The cell of a flying toy goes in from below, and this door shuts it in. Only a tool may open it, and its screw must stay with it. 200,000 a year.

Datum: floor z = 0, middle plane, x toward the tail.

- Opening: x -19.4 to 20.8, 9.2 mm wide. The belly's outside lies at z 9.0 at the front end, 10.1 at x = 1 and 8.5 at x = 18.
- Ahead of the opening, the belly wall's inner face is at z 9.7 at the edge and falls to 9.5 at x = -21.
- Over the door's front end, x -19.4 to -17.6, the body has a ledge on each side, from 3.4 mm off the middle plane outward. Its underside rises from z 10.0 to 10.3.
- Screw: M1.6 x 4 from below, with a waist 1.1 across and 1.5 long, and a head 3.2 across and 1.3 high. Its nut is fixed in the body at x 18.2, in a cage whose underside is at z 11.04.
- Cell: 7.7 g, x -12.9 to 14.1, underside z 13.6. Leave 1 mm for a soft pad, 14 mm long, x -7.5 to 6.5.
- Battery plug: x -18.4 to -14.5, 5.8 wide, underside z 10.4. It must not work loose.

In a 1 m fall the cell presses with 7.6 N.

The door is a beam held at its two ends, so I shape it as a channel: a 0.7 mm plate with two flanges 1 mm thick. Between tongue and screw, 7.6 N gives about 59 N mm. At mid-length the channel is 2.5 mm deep and sees about 21 MPa, which injection moulded PP can take.

The plate rises to a flat table at z 12.6, from x -9.2 to 13.8, and leaves the 1 mm for the pad. Toward the front it drops to the belly and makes room for the plug. A tongue 5 mm wide hooks 2.2 mm over the belly's wall. Its root runs on under the plug with 0.05 mm of gap, so the plug can't back out. The ramp at the front of this root runs from x -18.8 to -18.5 and ends 0.1 mm ahead of the plug. If it lay 0.3 mm further back, it would cut 0.15 mm into the plug's front edge.

At the rear the plate is 0.9 mm thick with a 1.3 mm hole. The screw's thread is turned through it once. After that the 1.1 mm waist spins freely and the 1.6 mm thread can't drop out. The head lies inside the belly's line.

CAD program (CadQuery, mm):

```python
"""Battery door. A channel: its two flanges run from the tongue to the screw and carry the cell in a hard landing."""

import cadquery as cq

LID = 0.7  # the door's plate, in PP
BELLY = [(-26.4, 7.95), (1, 10.1), (12, 9.4), (31, 4.9)]
CELL_X = 0.6
BAY_L = 28
PAD_Z = 12.6
DOOR_ENDS, DOOR_HALF, DOOR_SCREW_X, DOOR_SEAT_Z, DOOR_SEAT_T = (-19.4, 20.8), 4.6, 18.2, 11, 0.9
DOOR_FLANGE, DOOR_PLAY, DOOR_TABLE = 1.0, 0.2, (-9.2, 13.8)  # the cell lies on the flat table
DOOR_TONGUE, DOOR_TONGUE_Z, DOOR_TONGUE_FALL = (2.2, 5), (9.9, 10.65), 0.3  # the tongue falls with the belly
KEEPER_D = 1.3
TOP = 20  # clear above the door


def prism(points, half_width):
    """A side outline drawn straight across the door, to both sides of the middle plane."""
    return cq.Workplane("XZ").polyline(points).close().extrude(half_width, both=True)


def inside_belly(half_width):
    """The room above the belly's outer face."""
    return (
        cq.Workplane("XZ")
        .moveTo(*BELLY[0])
        .threePointArc(BELLY[1], BELLY[2])
        .tangentArcPoint(BELLY[3], relative=False)
        .lineTo(BELLY[3][0], TOP)
        .lineTo(BELLY[0][0], TOP)
        .close()
        .extrude(half_width, both=True)
    )


def inside_plate(half_width):
    """The room above a plate that follows the belly's front arch."""
    points = [cq.Vector(x, z) for x, z in BELLY[:3]]
    arch = cq.Edge.makeThreePointArc(*points)
    center, scale = arch.arcCenter(), 1 + LID / arch.radius()
    start, middle, end = [((center + (p - center) * scale).x, (center + (p - center) * scale).y) for p in points]
    return (
        cq.Workplane("XZ")
        .moveTo(*start)
        .threePointArc(middle, end)
        .lineTo(end[0], TOP)
        .lineTo(start[0], TOP)
        .close()
        .extrude(half_width, both=True)
    )


BAY_FRONT = CELL_X - BAY_L / 2


def door_deck():
    """The top of the door's plate: it rises from the belly, behind the plug, to the cell's table, and drops to the screw's seat."""
    first, last = DOOR_TABLE
    return [(first - 2.5, PAD_Z - 2.5), (first, PAD_Z), (last, PAD_Z), (last + PAD_Z - DOOR_SEAT_Z, DOOR_SEAT_Z), (DOOR_ENDS[1] + 2, DOOR_SEAT_Z)]


(front, rear), half, (reach, width), (low, high) = DOOR_ENDS, DOOR_HALF - DOOR_PLAY, DOOR_TONGUE, DOOR_TONGUE_Z
deck, inner = door_deck(), half - DOOR_FLANGE

door = prism(
    [(front + DOOR_PLAY, 5), (front + DOOR_PLAY, low + 0.05), (front + reach, low + 0.2), (BAY_FRONT + 1, PAD_Z), *deck[2:4], (rear - DOOR_PLAY, DOOR_SEAT_Z), (rear - DOOR_PLAY, 5)],
    half,
).intersect(inside_belly(half + 1))

# the pocket ahead of the front ramp
pocket = prism(
    [(front + reach, deck[0][1] - 3), (deck[0][0] - 3, deck[0][1] - 3), (deck[1][0] + 1, deck[1][1] + 1), (front + reach, deck[1][1] + 1)],
    inner,
).intersect(inside_plate(inner + 1))
door = door.cut(pocket)

(first, last), table, seat = DOOR_TABLE, PAD_Z - LID, DOOR_SEAT_Z - DOOR_SEAT_T  # ramps and seat are a little thicker than the table
door = door.cut(
    prism(
        [(first - 4.5, table - 5), (first + 0.5, table), (last - 0.5, table), (last - 0.5 + table - seat, seat), (rear + 2, seat), (rear + 2, 5), (first - 4.5, 5)],
        inner,
    )
)

root, tip, fall = front + DOOR_PLAY, front - reach, DOOR_TONGUE_FALL  # the tongue's root runs on under the plug and keeps it home; its ramp ends ahead of the plug
door = door.union(
    prism(
        [(tip, low - fall), (root, low), (root, low - fall), (BAY_FRONT, low), (BAY_FRONT, high - fall), (root + 0.7, high - fall), (root + 0.4, high), (tip, high - fall)],
        width / 2,
    )
)

keeper = cq.Workplane("XY", origin=(DOOR_SCREW_X, 0, DOOR_SEAT_Z - 2)).circle(KEEPER_D / 2).extrude(4)
result = door.cut(keeper)
```
